The turning body of a motor wheel, closed at one end. Heights are from the tyre's middle, plus toward the closed end, which may reach 50.

- Outside: a rubber tyre, 140 across and 46 wide, moulded on and driven with 8 N m.
- Open end at -19: a cover with a 101 mm spigot to -13 and six M3 screws on a 107 mm circle, each entering 6.7.
- Steel magnet ring, 100 mm across, -12 to 13, pressed in from the open end.
- Bearing, 32 mm across, 22 to 31, up to 1,200 N radial.
- On the axis: a 12 mm magnet cup bottoming at 42.5, and a fixed sensor 14.8 across reaching 38.5.
- The fixed winding and wiring fill radius 44.3 up to 20.5, and from radius 21 to 36 up to 25.5.

Washed down outside; no leaks. 10,000 a year.

A closed cup has no joint to seal at its far end, and at 10,000 a year a die pays for it. A380 is cast with draft and walls of about 3 to 5 mm, then turned where ring, spigot, bearing and magnet cup fit. Turning opens pores, so the shell is impregnated before the tyre is moulded on.

The wiring is widest low down, so the shell steps in from the tyre's barrel to a drum 92.4 mm across. The drum's outside stays as cast, and a straight one would have no draft and would drag in the die; it therefore tapers by 1 degree, from 92.4 mm at 25.5 to 92.0 at 38, and its wall stays about 3 mm. The middle rises to 45.5, to leave 3 mm over the magnet cup. Twelve ribs tie the bearing's boss to the drum and carry its 1,200 N outward.

The M3 holes lie at radius 53.5, where the barrel is too thin for them. Six bosses therefore stand out of it, and these also key the rubber against torque. Two turned grooves, 2.5 mm wide, hold the tyre sideways.

The screw holes are blind, with 9 mm of thread. A shoulder at 13 stops the magnet ring.

The model, in CadQuery:

```python
"""Shell."""

import cadquery as cq
from math import atan2, degrees, hypot, radians, remainder, sin, tan

TYRE_HALF = 23
FLANGE_R, JOINT_Z, FLANGE_T = 58.5, -19, 4    # the cover meets the flange at JOINT_Z, so that its screws clamp more than their diameter
BARREL_R, BARREL_TOP_R, SHOULDER_Z = 54.4, 53.6, 25.5  # under the tyre
DRUM_R, DRUM_TOP_R, DRUM_Z, DRUM_EDGE = 46.2, 45.98, 38, 4.5  # its outside stays as cast, with 1 degree of draft
DOME_R, DOME_Z, DOME_EDGE = 27, 45.5, 1.5     # the raised centre
DOME_FOOT_Z = 43                              # the drum's end rises to it
WALL = 3
MOUTH_R, CAST_BORE_R, CAST_BORE_TOP_R = 50.5, 49.8, 48.8  # spigot seat 101 H7, and the bore as cast
BOSS_R, CHAMBER_R = 19, 14.3                  # bearing bosses, and the encoder's room
TYRE_RIB_R, TYRE_RIB_Z = 3.7, 11              # screw bosses that also key the tyre
TYRE_KEYS_Z, TYRE_KEY_W, TYRE_KEY_R = (19, 14.5), 2.5, 52.2  # two turned grooves lock the tyre sideways
END_RIBS, END_RIB_T, END_RIB_Z = 12, 1.8, 31
LEAD_IN, RIB_ROOT = 0.5, 0.6
SCREWS = 6
SCREW_CIRCLE_R = 53.5
SCREW_D = 3
TAP_DEPTH, TAP_DRILL_D, TAP_DRILL_DEPTH = 9, 2.5, 10.5
BEARING_R = 16
BEARING_W = 9
OUTBOARD_Z = 22
POCKET_Z = OUTBOARD_Z + BEARING_W
POCKET_R = BEARING_R - 0.01                   # 32 N7, with retaining compound: the outer rings turn under the load, in warm aluminium
RING_R = 50
RING_LIP = 1
MAGNET_L = 24
RING_FROM, RING_TO = -MAGNET_L / 2, MAGNET_L / 2 + RING_LIP
CUP_R = 6
CUP_SEAT_Z = 40.5
CUP_FLOOR_Z = DOME_Z - WALL


def outline(points):
    """A closed outline through (u, v) or (u, v, corner radius)."""
    corners = [p[:2] for p in points]
    sketch = cq.Sketch().polygon([*corners, corners[0]])
    for u, v, radius in (p for p in points if len(p) > 2):
        sketch = sketch.vertices(cq.selectors.NearestToPointSelector((u, v, 0))).fillet(radius).reset()
    return sketch


def turned(points):
    """An outline on the XZ plane, where u is the radius, revolved about the Z axis."""
    return cq.Workplane("XZ").placeSketch(outline(points)).revolve(360, (0, 0, 0), (0, 1, 0))


def cast_bore(z):
    """Radius of the shell's drafted bore."""
    return CAST_BORE_R + (CAST_BORE_TOP_R - CAST_BORE_R) * (z - JOINT_Z) / (SHOULDER_Z - WALL - JOINT_Z)


def barrel(z):
    """The point at z on the shell's drafted barrel."""
    return BARREL_TOP_R + (BARREL_R - BARREL_TOP_R) * (SHOULDER_Z - z) / (SHOULDER_Z - JOINT_Z - FLANGE_T), z


SHELL_FACE = [(0, DOME_Z), (DOME_R - 0.3, DOME_Z, DOME_EDGE), (DOME_R + 0.5, DOME_FOOT_Z, 1.2), (DRUM_TOP_R, DRUM_Z, DRUM_EDGE), (DRUM_R, SHOULDER_Z, 1)]
SHELL_BARREL = [(BARREL_TOP_R, SHOULDER_Z, 2), (BARREL_R, JOINT_Z + FLANGE_T, 1), (FLANGE_R, JOINT_Z + FLANGE_T)]
TYRE_KEYS = [p for z in TYRE_KEYS_Z for p in (barrel(z + TYRE_KEY_W), (TYRE_KEY_R, z + TYRE_KEY_W), (TYRE_KEY_R, z), barrel(z))]
TYRE_SEAT = [SHELL_BARREL[0], *TYRE_KEYS, *SHELL_BARREL[1:]]
SHELL_ROOF = [(CAST_BORE_TOP_R, SHOULDER_Z - WALL, 1.5), (DRUM_R - WALL + 0.3, SHOULDER_Z - WALL, 2), (DRUM_R - WALL - 0.3, DRUM_Z - WALL + 0.7, 2),
              (BOSS_R + 0.9, CUP_FLOOR_Z - 0.5, 1.5), (BOSS_R, OUTBOARD_Z, 0.8)]
SHELL_CROWN = [(DRUM_R - 1.5, DRUM_Z - 1.5), (BOSS_R, DOME_Z - 1.5)]  # the middle of the end wall
SHELL_CHAMBER = [(CHAMBER_R - 0.7, CUP_FLOOR_Z, 1.5), (CUP_R + 2.5, CUP_FLOOR_Z, 0.8), (CUP_R + 2.2, CUP_SEAT_Z)]
SHELL_BORE = [(MOUTH_R + LEAD_IN, JOINT_Z), (MOUTH_R, JOINT_Z + 2 * LEAD_IN), (MOUTH_R, RING_FROM - 1.5), (RING_R, RING_FROM - 0.5), (RING_R, RING_TO)]
SHELL_POCKET = [(POCKET_R + LEAD_IN, OUTBOARD_Z), (POCKET_R, OUTBOARD_Z + LEAD_IN), (POCKET_R, POCKET_Z)]


def end_rib():
    """A drafted rib with a rounded edge, along +x."""
    half, top = END_RIB_T / 2, DOME_Z - 2
    root = half + (top - END_RIB_Z) * tan(radians(2.5))
    profile = outline([(-half, END_RIB_Z, 0.8), (half, END_RIB_Z, 0.8), (root, top), (-root, top)])
    return cq.Workplane("YZ", origin=(BOSS_R - 1, 0, 0)).placeSketch(profile).extrude(DRUM_R - BOSS_R - 1)


def is_rib_root(edge):
    """Whether an edge is where an end rib meets the cup; the rib's own edges are straight."""
    c = edge.Center()
    r = hypot(c.x, c.y)
    off = remainder(degrees(atan2(c.y, c.x)) - 180 / END_RIBS, 360 / END_RIBS)
    return edge.geomType() != "LINE" and r > BOSS_R - 1 and abs(r * sin(radians(off))) < END_RIB_T


def shell_body(section):
    """The cup with its ribs and bosses, from its section as cast or as turned."""
    # Ribs between the bearing boss and the drum
    rib = end_rib().val()
    ribs = (
        cq.Workplane("XY")
        .polarArray(0, 180 / END_RIBS, 360, END_RIBS)
        .eachpoint(lambda loc: rib.moved(loc))
        .combine()
        .cut(turned([*SHELL_CROWN, (BOSS_R, DOME_Z), (DRUM_R, DOME_Z)]))
    )
    body = ribs.union(turned(section)).edges().filter(is_rib_root).fillet(RIB_ROOT)
    # Screw bosses along the barrel
    boss = tyre_rib().val()
    bosses = cq.Workplane("XY").polarArray(0, 0, 360, SCREWS).eachpoint(lambda loc: boss.moved(loc))
    return body.union(bosses)


def make_shell():
    shell = shell_body([*SHELL_FACE, *TYRE_SEAT, (FLANGE_R, JOINT_Z), *SHELL_BORE, (cast_bore(RING_TO), RING_TO), *SHELL_ROOF, *SHELL_POCKET,
                        (CHAMBER_R, POCKET_Z), *SHELL_CHAMBER, (CUP_R, CUP_SEAT_Z), (CUP_R, CUP_FLOOR_Z), (0, CUP_FLOOR_Z)])
    for diameter, depth in ((SCREW_D, TAP_DEPTH), (TAP_DRILL_D, TAP_DRILL_DEPTH)):
        shell = shell.cut(
            cq.Workplane("XY", origin=(0, 0, JOINT_Z))
            .polarArray(SCREW_CIRCLE_R, 0, 360, SCREWS)
            .circle(diameter / 2)
            .extrude(depth)
        )
    return shell


def tyre_rib():
    """One boss: a half cone that stands out of the barrel."""
    cone = cq.Solid.makeCone(TYRE_RIB_R, TYRE_RIB_R - 0.7, TYRE_RIB_Z - JOINT_Z - 1, cq.Vector(SCREW_CIRCLE_R, 0, JOINT_Z + 1))
    return (
        cq.Workplane(obj=cone)
        .faces(">Z").edges().fillet(1.5)
        .cut(cq.Workplane("XY").circle(SCREW_CIRCLE_R - 1.5).extrude(2 * TYRE_HALF, both=True))
    )


result = make_shell()
```
